The stator core of a 750 W servo motor is built from this sheet: 133 to a core 48 mm long, 6.65 million a year.

Inside it turns a ten-pole magnet rotor, 33.2 mm across, at up to 6,000 rpm, so the field alternates at up to 500 Hz. Outside is an aluminium housing with a 74.0 mm bore, which reaches 90 C and must still grip the core. There are twelve coils, one every 30 degrees with one at 45 degrees. Each has 38 turns of 0.95 mm wire in up to four layers, over 0.25 mm insulation. A coil former on each coil's axis has a 1.9 mm peg at a radius of 34.4 mm.

Coils are wound by machine, in layers, and the winder's nozzle needs 4 mm free beside a finished coil.

At 500 Hz thin, insulated sheet keeps losses down, so I use 0.35 mm M270-35A, coated on both sides and stamped in a progressive die.

The nozzle is the hard part. In a round core, full coils leave it no 4 mm. So the yoke is lanced behind each slot, up to a 1 mm hole that leaves a 0.55 mm hinge at the rim. With one hinge broken, the bonded stack opens straight. The teeth then stand about 19 mm apart, and some 5 mm stays free beside full coils. Closed again, the lances meet and the flux crosses them.

The outside is 74.1, so the shrink fit is 0.1 cold and about half that at 90 C. That holds only if the lances are already shut at 74.1. With lances only 0.02 wide, for all twelve to meet takes 12 x 0.02 / 3.14 = 0.08 off the diameter, which leaves 0.02 of the fit cold and none at 90 C. So the die shears them without taking out metal and presses them back flat. The program marks each with a cut of 0.001, which stands for no gap; even a real gap of that width would take only 0.004 off the diameter. The bore of 34.1 leaves a gap of 0.45. Teeth are 5.6 wide, with shoes that narrow the slot's mouth to 2.6. A 2 mm hole behind each tooth takes the former's peg.

The part in build123d (millimetres):

```python
"""Stator lamination. The yoke is lanced behind each slot, up to a hinge at the rim. One hinge of the bonded stack is broken to open the chain."""

from math import cos, radians, sin, tan
from build123d import *

SHEET = 0.35
SLOTS = 12
TOOTH_ANGLE, HALF_PITCH = 45, 180 / SLOTS
STATOR_D, STATOR_ID, YOKE_X = 74.1, 34.1, 32.3  # half of the shrink fit is left in a housing at 90 C, as the lances have no gap
TOOTH_W, SHOE_X, SHOE_TIP_R, SLOT_MOUTH, PUNCH_R = 5.6, 18.5, 17.6, 2.6, 0.3
HINGE_W, HINGE_HOLE, LANCE_W, STACK_PEG_X, STACK_PEG_D = 0.55, 1, 0.001, 34.4, 2  # the lances are sheared with no gap; their width here only marks the cut


def polar(radius, angle):
    return radius * cos(radians(angle)), radius * sin(radians(angle))


def slope(length, angle):
    return length * tan(radians(angle))


TEETH = [TOOTH_ANGLE + 360 / SLOTS * k for k in range(SLOTS)]


def beside_slot(radius, distance):
    """A point beside the tooth that lies along X: so far out on the slot's middle line, and so far from it."""
    return tuple(Vector(radius, -distance).rotate(Axis.Z, HALF_PITCH))[:2]


def slot_side(x, distance):
    """The same, by its place along the tooth."""
    return x, slope(x, HALF_PITCH) - distance / cos(radians(HALF_PITCH))


def stator_slot():
    """The slot beside the tooth that lies along X: mouth, shoe, flank and yoke."""
    side = [beside_slot(STATOR_ID / 2 - 1, SLOT_MOUTH / 2), beside_slot(SHOE_TIP_R, SLOT_MOUTH / 2), (SHOE_X, TOOTH_W / 2), (YOKE_X, TOOTH_W / 2)]
    other = [tuple(Vector(x, -y).rotate(Axis.Z, 2 * HALF_PITCH))[:2] for x, y in reversed(side)]
    with BuildSketch() as slot:
        Polygon(*side, slot_side(YOKE_X, 0), *other, align=None)
        fillet([v for v in slot.vertices() if SHOE_X < Vector(v).length < YOKE_X + 1], PUNCH_R)
    return slot.sketch


HINGE_R = (STATOR_D - HINGE_HOLE) / 2 - HINGE_W
HINGE_ANGLES = [angle + HALF_PITCH for angle in TEETH]
HINGES = [polar(HINGE_R, angle) for angle in HINGE_ANGLES]
LANCE = (YOKE_X, HINGE_R - HINGE_HOLE / 4)  # from the slot into the hinge's hole
STACK_PEGS = [polar(STACK_PEG_X, angle) for angle in TEETH]

with BuildPart() as lamination:
    with BuildSketch():
        Circle(STATOR_D / 2)
        Circle(STATOR_ID / 2, mode=Mode.SUBTRACT)
        with PolarLocations(0, SLOTS, TOOTH_ANGLE):
            add(stator_slot(), mode=Mode.SUBTRACT)
        with Locations(STACK_PEGS):
            Circle(STACK_PEG_D / 2, mode=Mode.SUBTRACT)
        with Locations(HINGES):
            Circle(HINGE_HOLE / 2, mode=Mode.SUBTRACT)
        with PolarLocations(sum(LANCE) / 2, SLOTS, HINGE_ANGLES[0]):
            Rectangle(LANCE[1] - LANCE[0], LANCE_W, mode=Mode.SUBTRACT)
    extrude(amount=SHEET)

result = lamination.part
```
